We need the fixed internal gear of a 50:1 strain wave unit. It also ties the inner bearing ring to the motor housing. Depths run back from the motor mounting face; angles run anticlockwise from the top, seen from that face.

- Motor housing: 49 h6 pilot, eight M3 threads 5 mm deep on 43 mm, at 30° + 45° steps. Its flange is flat; grease must not pass.
- Bearing ring: front face at 5 mm, bore 38 mm, clear to 8.5 mm. A 0.6 mm sealing cord lies at the bore's mouth. On 43 mm it has M2 threads every 45° from 0°, and 2 mm dowel holes at 60° + 90° steps, for 5 mm dowels fitted afterwards.
- Flexible gear: 100 teeth, module 0.35, tips 35.5 mm, roots 34.5 mm, from 1.8 to 5.6 mm. Two opposite lobes rise up to 0.3 mm.
- Output ring: turns round this part; front face at 2 mm, bore 49.4 mm, outside 70 mm.

Loads: 23 N m gear torque, 37 N m tilt, 270 N radial and axial. Greased; 5,000 yearly.

The wave has two lobes, so 50:1 against 100 teeth takes 102. Tips at 35.2 mm and roots at 36.2 mm leave 0.05 mm when the flexible teeth rise 0.3 mm.

Ductile iron bar is turned and the teeth are broached. Plain 36.3 mm bores at both ends let the broach through. Held by the teeth, the part then has its pilot, spigot and faces ground, so all run true to the gear.

The 37.99 mm spigot has 0.01 mm of play in the bearing ring and ends 8 mm back. Eight counterbores, 2.3 mm deep, sink the M2 heads. Tilt puts 4 × 37,000 / (8 × 43) = 430 N on the most loaded screw. The dowel holes open to 2.3 mm at the front, which leads the dowels in.

A 0.45 mm face groove squeezes a 0.6 mm O-ring by a quarter. It leaves only 0.25 mm of metal to the mouth and to the counterbores, so the face needs care in handling.

The model, in CadQuery:

```python
"""Circular spline.

The motor mounting face is at z = 17.5, and depths run from it toward -Z; angles start on +X.
"""

import math
import cadquery as cq

FRONT_Z = 17.5  # front of the circular spline
LEAD_IN = 0.3
PILOT_PLAY = 0.01  # H6/g5, the spigot in the bearing ring's bore
DRILL_POINT = 118
M3 = (3, 0.5)
WAVE_Z = 15.7  # front of the teeth, here and on the flexible gear
CAM_ANGLE = 45  # where one of the flexible gear's two lobes lies, as drawn
RATIO = 50
SPLINE_TEETH = 2 * RATIO + 2
FLEX_ROOT_D = 34.5
FLEX_TIP_D = 35.5
RIM_LIFT, TIP_ROOM = 0.3, 0.05  # the most that the relieved teeth rise, and the room then left at every tip and root
SPLINE_TIP_D, SPLINE_ROOT_D = FLEX_ROOT_D + 2 * (RIM_LIFT + TIP_ROOM), FLEX_TIP_D + 2 * (RIM_LIFT + TIP_ROOM)
SPLINE_WAIST_D, SPLINE_SPACE = 35.7, 0.535  # where a spline's straight flank turns into its arc, and a space's width there
SPLINE_FLANK_ANGLE, SPLINE_FLANK_R, SPLINE_ROOT_R = 22, 0.8, 0.08  # the flank follows the path of the flexspline's tooth
INNER_BORE = 38
INNER_FRONT_Z = 12.5
PILOT_D, PILOT_CHAMFER = 49, 0.3  # size 14 hat unit interface: front pilot 49 h6
MOUTH_D = 36.3  # the plain bores ahead of the teeth and behind them let the broach pass
SPIGOT_Z, TEETH_Z = 9.5, 11.6  # the rear ends of spigot and teeth
SPLINE_CIRCLE = 43
MOUNTS, MOUNT_ANGLE = 8, 30  # size 14 hat unit interface: M3, 5 deep
SPLINE_SCREWS, COUNTERBORE_D = 8, 4
SPLINE_SCREW_HOLE = 2.2
COUNTERBORE_DEPTH = 2.3
SPLINE_DOWELS, SPLINE_DOWEL_ANGLE, ENTRY_D = 4, 60, 2.3
ENTRY_DEPTH = 2.5  # of the wider mouth that leads each dowel in from the front, once the spigot is home
DOWEL_D = 2
FACE_GROOVE_BORE, FACE_GROOVE_D = 36.8, 38.5
FACE_GROOVE_DEPTH = 0.45  # the user's flange squeezes the ring by a quarter


def tan(degrees):
    return math.tan(math.radians(degrees))


def spline_spaces():
    """The spaces between the circular spline's teeth; at each of the flexible gear's two lobes a space takes one of its teeth."""
    waist_x, waist_y = SPLINE_WAIST_D / 2, SPLINE_SPACE / 2
    root_x = SPLINE_ROOT_D / 2
    root_y = waist_y - (root_x - waist_x) * tan(SPLINE_FLANK_ANGLE)

    def on_arc(turn):
        """The point where the flank's arc has turned by this many degrees from the waist."""
        start, end = math.radians(SPLINE_FLANK_ANGLE), math.radians(SPLINE_FLANK_ANGLE + turn)
        return (waist_x + SPLINE_FLANK_R * (math.sin(start) - math.sin(end)),
                waist_y + SPLINE_FLANK_R * (math.cos(start) - math.cos(end)))

    (mid_x, mid_y), (end_x, end_y) = on_arc(15), on_arc(30)
    space = (
        cq.Workplane("XY")
        .moveTo(root_x, -root_y)
        .lineTo(root_x, root_y)
        .lineTo(waist_x, waist_y)
        .threePointArc((mid_x, mid_y), (end_x, end_y))
        .lineTo(end_x, -end_y)
        .threePointArc((mid_x, -mid_y), (waist_x, -waist_y))
        .close()
        .extrude(FRONT_Z)
        .edges("|Z and >X")
        .fillet(SPLINE_ROOT_R)
        .val()
    )
    return (
        cq.Workplane("XY")
        .polarArray(0, CAM_ANGLE, 360, SPLINE_TEETH)
        .eachpoint(lambda loc: space.moved(loc))
    )


spigot_r, flare = (INNER_BORE - PILOT_PLAY) / 2, (MOUTH_D - SPLINE_TIP_D) / 2
spline = (
    cq.Workplane("XZ")
    .polyline([
        (MOUTH_D / 2, SPIGOT_Z),
        (spigot_r - LEAD_IN, SPIGOT_Z),
        (spigot_r, SPIGOT_Z + LEAD_IN),
        (spigot_r, INNER_FRONT_Z),
        (PILOT_D / 2 - LEAD_IN, INNER_FRONT_Z),
        (PILOT_D / 2, INNER_FRONT_Z + LEAD_IN),
        (PILOT_D / 2, FRONT_Z - PILOT_CHAMFER),
        (PILOT_D / 2 - PILOT_CHAMFER, FRONT_Z),
        (MOUTH_D / 2, FRONT_Z),
        (MOUTH_D / 2, WAVE_Z + flare),
        (SPLINE_TIP_D / 2, WAVE_Z),
        (SPLINE_TIP_D / 2, TEETH_Z),
        (MOUTH_D / 2, TEETH_Z - flare),
    ])
    .close()
    .revolve(360, (0, 0), (0, 1))
)

spline = (
    spline.copyWorkplane(cq.Workplane("XY", origin=(0, 0, FRONT_Z)))
    .circle(FACE_GROOVE_D / 2)
    .circle(FACE_GROOVE_BORE / 2)
    .cutBlind(-FACE_GROOVE_DEPTH)
    .polarArray(SPLINE_CIRCLE / 2, 0, 360, SPLINE_SCREWS)
    .cboreHole(SPLINE_SCREW_HOLE, COUNTERBORE_D, COUNTERBORE_DEPTH)
    .polarArray(SPLINE_CIRCLE / 2, MOUNT_ANGLE, 360, MOUNTS)
    .hole(M3[0])
    .polarArray(SPLINE_CIRCLE / 2, SPLINE_DOWEL_ANGLE, 360, SPLINE_DOWELS)
    .hole(ENTRY_D, ENTRY_DEPTH)
    .copyWorkplane(cq.Workplane("XY", origin=(0, 0, FRONT_Z - ENTRY_DEPTH)))
    .polarArray(SPLINE_CIRCLE / 2, SPLINE_DOWEL_ANGLE, 360, SPLINE_DOWELS)
    .cskHole(DOWEL_D, ENTRY_D, DRILL_POINT)
)

result = spline.cut(spline_spaces())
```
